- The band that forms front, roof and rear of a pool robot's filter bag. Two flat sides and a collar are sewn to it. 20,000 a year.
- Datum: the collar's top, and the inside of the bag's front wall.
- Its lower end is stretched over a rim on the belly lid, 184 mm long and 228 mm wide.
- Wire hoops hold it up from inside: 28 mm from the front with the top at 134 mm, and 159 mm from the front with the top at 46 mm.
- Room: up to 140 mm high within 60 mm of the front; behind that, ribs hang down to 48 mm.
- It comes out downwards with the lid, through an opening in the robot's floor 192 mm long and 236 mm wide, which leaves 4 mm all round the inside of the bag.
- The bag must hold at least 2.5 litres, pass about 16 m³/h and keep fine sand.
- Rinsed with a hose after each use; chlorinated water.

The space is tall in front and low behind, so the band follows it as a step. Inside it rises 134 mm, runs back 56 mm, drops to 46 mm and runs on to the rear. The side area is 56 x 134 + 128 x 46 = 13,400 mm². Times 228 mm, that makes 3.05 litres.

I choose polyester needle felt, 1 mm thick, which can be rinsed and sewn. Band and sides together offer about 0.13 m², so 16 m³/h means 34 mm/s through clean felt. Whether the pump can drive that much through it, and how fine a sand it keeps, are to be tested.

A stepped band is still a plain strip when laid flat. It is die-cut and folded over a form while the sides are sewn on. The folds have an inside radius of 3 mm. Over the roof 1 mm is left under the ribs, and 3 mm behind the tall part.

A strip of 228 mm, the bag's inside width, couldn't be sewn: its 1 mm edges would only butt against the sides. So each long edge has 6 mm more, 240 mm in all. Of these, 2 mm go over the side's edge and round the turn, and 4 mm lie on the outside of the side and are sewn through it, 2 mm from the edge. The turned edge is notched at the three outer folds, where the notches close, and slit at the inner one, where the slit opens.

Two things are asked of the designers of the other cuts. The sides are to end inside the band, so they become 184 mm long and 134 mm high, 1 mm less wherever they meet it. The collar's opening is to be 172 x 216 mm, slit at the corners, so that its inner edge can be turned up against the bag for its own seam. Side, turned edge and collar then take 3 of the 4 mm, which leaves 1 mm at each side in the floor's opening.

The model, in CadQuery:

```python
"""Filter bag. The band of a bag sewn from four flat cuts of polyester needle felt, 3.1 litres.
The front faces -x. The collar's top lies at z = 33, and the inside of the front wall at x = -104."""

import cadquery as cq

FLOOR_Z = 33
OPENING = (-12, 192, 236, 5)  # middle, length, width, corner
LID_Z = FLOOR_Z - 1
BAG_L, BAG_W, BAG_Z, BAG_TOWER, BAG_R = OPENING[1] - 8, OPENING[2] - 8, 80, (56, 168), 3  # length and width inside, top of the low part outside; the tall part's length inside and its top outside; radius of the folds
BAG_T = 1
SEAM = 6  # more felt along each long edge, turned over the side's edge
SEAM_LAP = SEAM - 2 * BAG_T  # what of it lies on the outside of the side, and is sewn through it
BAG_X, HEM_Z = (OPENING[0] - BAG_L / 2, OPENING[0] + BAG_L / 2), LID_Z + BAG_T


def bag_corners(out=0):
    """The bag seen from the side, tall in front and low behind: x, z and radius of each corner, from the front hem round to the rear one."""
    front, rear, step = BAG_X[0] - out, BAG_X[1] + out, BAG_X[0] + BAG_TOWER[0] + out
    top, low = BAG_TOWER[1] - BAG_T + out, BAG_Z - BAG_T + out
    return [(front, HEM_Z, 0), (front, top, BAG_R + out), (step, top, BAG_R + out), (step, low, BAG_R + BAG_T - out), (rear, low, BAG_R + out), (rear, HEM_Z, 0)]


def bag_prism(width, out=0):
    points = [(x, z) for x, z, _ in bag_corners(out)]
    return cq.Workplane("XZ", origin=(0, width / 2, 0)).polyline(points).close().extrude(width)


def bag_block(width, out=0):
    block = bag_prism(width, out)
    for x, z, r in bag_corners(out)[1:-1]:
        block = block.edges(cq.selectors.NearestToPointSelector((x, 0, z))).fillet(r)
    return block


band_w = BAG_W + 4 * BAG_T
step_x, step_z, _ = bag_corners()[3]

# the turned edge's slit opens at the inner fold; its notches close at the outer ones
slit = (
    cq.Workplane("XZ", origin=(0, band_w / 2, 0))
    .center(step_x - SEAM_LAP, step_z - SEAM_LAP)
    .rect(2 * SEAM_LAP, 2 * SEAM_LAP)
    .extrude(band_w)
)

band = (
    bag_block(band_w, BAG_T)
    .cut(bag_prism(band_w, -SEAM_LAP))
    .cut(slit)
    .cut(bag_block(BAG_W + 2 * BAG_T))  # the bag's inside and its two sides
)

result = band
```
